Each elbow of a robot arm has a slipping clutch, so that a pulled forearm gives way before the servo's gears suffer. It must slip at about 2 N m; the servo stalls at 3. Design the friction disc: two work in each clutch, 400 a year.

One disc lies between a steel flange and the end of an aluminium hub, 20 mm across. The other lies in a recess of the hub, 21 mm wide and 5 mm deep, under a 2 mm steel washer of 20 mm. A 10 mm stem passes through both. Screw heads on the flange leave 21.3 mm free. Springs press the stack together with 510 N. Each disc may be 1 to 2 mm thick.

It runs dry, at room temperature, and slips only now and then.

With 510 N given, torque depends on friction and mean radius. Phenolic laminate against metal, taken at a friction of 0.25, runs dry and can be laser cut from sheet as a plain ring.

The disc is 20 mm outside, the full width of the hub's end and the washer, and still enters the 21 mm recess. The bore is 10.4 mm, 0.2 mm clear of the stem all round. That gives a mean radius of 7.6 mm, and two discs slip at 2 x 0.25 x 510 N x 7.6 mm = 1.9 N m. This is safely under the servo's stall; the exact point is set at the springs.

The pressure is 510 N / 229 mm² = 2.2 MPa, which is modest for rare slips. A thickness of 1.5 mm leaves 1.5 mm of the recess above the washer. Both places take the same disc.

The part in build123d (millimetres):

```python
"""Elbow lining."""

import math
from build123d import *

LINING_T = 1.5
STEM_D = 10
ELBOW_LINING_D = 20


def rounded_polygon(points, radius):
    """radius: one for all corners, or one for each."""
    corners = list(zip(points, radius if isinstance(radius, tuple) else [radius] * len(points)))
    if sum(a[0] * b[1] - a[1] * b[0] for a, b in zip(points, [*points[1:], points[0]])) < 0:
        points = points[::-1]
    with BuildSketch() as outline:
        Polygon(*points, align=None)
        for r in sorted({r for _, r in corners if r}):
            fillet([outline.vertices().sort_by(lambda v: math.dist((v.X, v.Y), p))[0] for p, own in corners if own == r], r)
    return outline.sketch


def turned(profile):
    with BuildPart() as piece:
        with BuildSketch(Plane.XZ):
            add(rounded_polygon([(d / 2, z) for d, z in profile], 0))
        revolve(axis=Axis.Z)
    return piece.part


outside = ELBOW_LINING_D
bore = STEM_D + 0.4
length = LINING_T

result = turned([(bore, 0), (outside, 0), (outside, length), (bore, length)])
```
